Design the lid of a small control box worn on the thigh. Heights are from the box's back. The lid sits on a rear shell that is 53 mm square at height 22, with 6.5 mm corners, 2 mm walls and a rebate 0.75 mm deep for a 1 mm O-ring. Four screws, 1.7 x 7 mm, come up from height 16.7 at (±21.4, ±21.4) through a 1 mm board whose top is at 19.5 and which the lid must hold down. The board is 48.4 mm square, and at the middle of its edges only the top one is cut away, beyond y 19.5. A round trim ring of 35 mm, with a 42 mm flange 1.1 mm thick behind, fills the face and must be clocked at the top, where its flange has a notch 3.3 mm wide and 0.9 mm deep. The lid takes knocks of 100 N and splashes to IP44, and must not go on turned. A lithium cell lies inside. Volume is 20,000 a year.

The cell calls for a flame-retardant grade, so this is moulded PC-ABS. The lid adds only 3 mm above the seam, with a 1.5 mm face and sides leaning in at 12 degrees.

A lip 1.1 mm thick reaches 1.8 mm into the rear shell with 0.1 mm of play a side. It locates the lid, carries the O-ring during assembly and closes the inner side of its groove.

Four 3.5 mm bosses come down to the board's top and clamp it. The screws reach 4.2 mm into 1.35 mm pilots, point included, which end below the outer face so no hole shows or leaks. A web ties each boss to its corner.

A rib at the top edge reaches down to height 16.5, through the board's cut-away. Turned any other way, the rib lands on the board and the lid stands 3 mm proud, which nobody can miss.

The face has a 35.2 mm opening, and a small key behind it clocks the trim ring.

The model, in FreeCAD:

```python
"""Front shell."""

import math
import FreeCAD as App
import Part
from FreeCAD import Vector

BOX, BOX_R, DEPTH, SEAM = 53, 6.5, 25, 22
WALL, FLOOR, DRAFT, LID_TAPER = 2, 1.5, 1, 12
LIP_T, LIP_Z, LID_KEY_Z = 1.1, 20.2, 16.5  # the lip locates the lid; its key passes the board's notch one way only
SLIP = 0.1  # play a side where mouldings go together
DIAL_D = 35
DIAL_FLANGE = (33, 42)
FACE_FLANGE_T = 1.1
KEY_W = 3
BOARD_Z = 18.5
BOARD_T = 1
BOARD_W = 48.4
SCREW_XY = 21.4
SCREW_D = 1.7
SCREW_L = 7
SCREW_SEAT_Z = 16.7
PILOT = 1.35
RIB_T = 1.1
CORNERS = [(1, 1), (-1, 1), (-1, -1), (1, -1)]
SCREWS = [(a * SCREW_XY, b * SCREW_XY) for a, b in CORNERS]
BOARD_TOP, CEILING, LIP_IN = BOARD_Z + BOARD_T, DEPTH - FLOOR, WALL + SLIP
UP = Vector(0, 0, 1)


def plan(inset, z):
    """The box's outline, inset from the seam, at height z."""
    c = BOX / 2 - BOX_R
    arcs = [
        Part.makeCircle(BOX_R - inset, Vector(a * c, b * c, z), UP, 90 * i, 90 * i + 90)
        for i, (a, b) in enumerate(CORNERS)
    ]
    edges = []
    for arc, following in zip(arcs, arcs[1:] + arcs[:1]):
        edges += [arc, Part.makeLine(arc.Vertexes[-1].Point, following.Vertexes[0].Point)]
    return Part.Wire(edges)


def key_plan(inset, z):
    """The lid key's outline, inset from its root, at height z."""
    x = (RIB_T + 0.2) / 2 - inset
    y0, y1 = key_y + 0.5 + inset, BOARD_W / 2 - inset
    return Part.makePolygon([Vector(-x, y0, z), Vector(x, y0, z), Vector(x, y1, z), Vector(-x, y1, z), Vector(-x, y0, z)])


def drafted(outline, inset, z0, z1, taper):
    """A solid from z0 to z1 that narrows by the taper on the way."""
    narrowing = abs(z1 - z0) * math.tan(math.radians(taper))
    return Part.makeLoft([outline(inset, z0), outline(inset + narrowing, z1)], True, True)


def edges_at(shape, z):
    """The edges that lie at height z."""
    return [e for e in shape.Edges if abs(e.CenterOfMass.z - z) < 0.01]


key_y = DIAL_FLANGE[1] / 2
pocket = drafted(plan, LIP_IN + LIP_T, LIP_Z, CEILING, DRAFT)
pocket = pocket.makeFillet(0.5, edges_at(pocket, CEILING))

outside = drafted(plan, 0, SEAM, DEPTH, LID_TAPER)
outside = outside.makeFillet(1.2, edges_at(outside, DEPTH))
lip = drafted(plan, LIP_IN, SEAM, LIP_Z, DRAFT)
lip = lip.makeChamfer(0.4, edges_at(lip, LIP_Z))
shell = outside.fuse(lip).cut(pocket)

# Four bosses clamp the board; a web ties each to its corner.
web_r = math.hypot(SCREW_XY, SCREW_XY) + 1
web = Part.makeBox(2, 3, CEILING - LIP_Z, Vector(web_r - 1, -1.5, LIP_Z + 0.5))
webs = [web.rotated(Vector(0, 0, 0), UP, 45 + 90 * i) for i in range(4)]
bosses = [
    Part.makeCone(SCREW_D + 0.05, SCREW_D + 0.15, CEILING + 0.5 - BOARD_TOP, Vector(x, y, BOARD_TOP))
    for x, y in SCREWS
]
dial_hole = Part.makeCylinder(DIAL_D / 2 + SLIP, FLOOR, Vector(0, 0, CEILING))
# the key that clocks the trim ring
ring_key = Part.makeBox(KEY_W, 1.5, FACE_FLANGE_T, Vector(-KEY_W / 2, key_y - 0.75, CEILING - FACE_FLANGE_T))
# The lid's own key: turned any other way, the lid stands on the board, 3 mm proud.
lid_key = drafted(key_plan, 0, CEILING, LID_KEY_Z, DRAFT)
pilots = [
    Part.makeCylinder(PILOT / 2, SCREW_SEAT_Z + SCREW_L + 0.5 - BOARD_TOP, Vector(x, y, BOARD_TOP))
    for x, y in SCREWS
]

shell = shell.multiFuse(webs + bosses + [ring_key, lid_key])
shell = shell.cut([dial_hole] + pilots)

result = shell.removeSplitter()
Part.show(result)
```
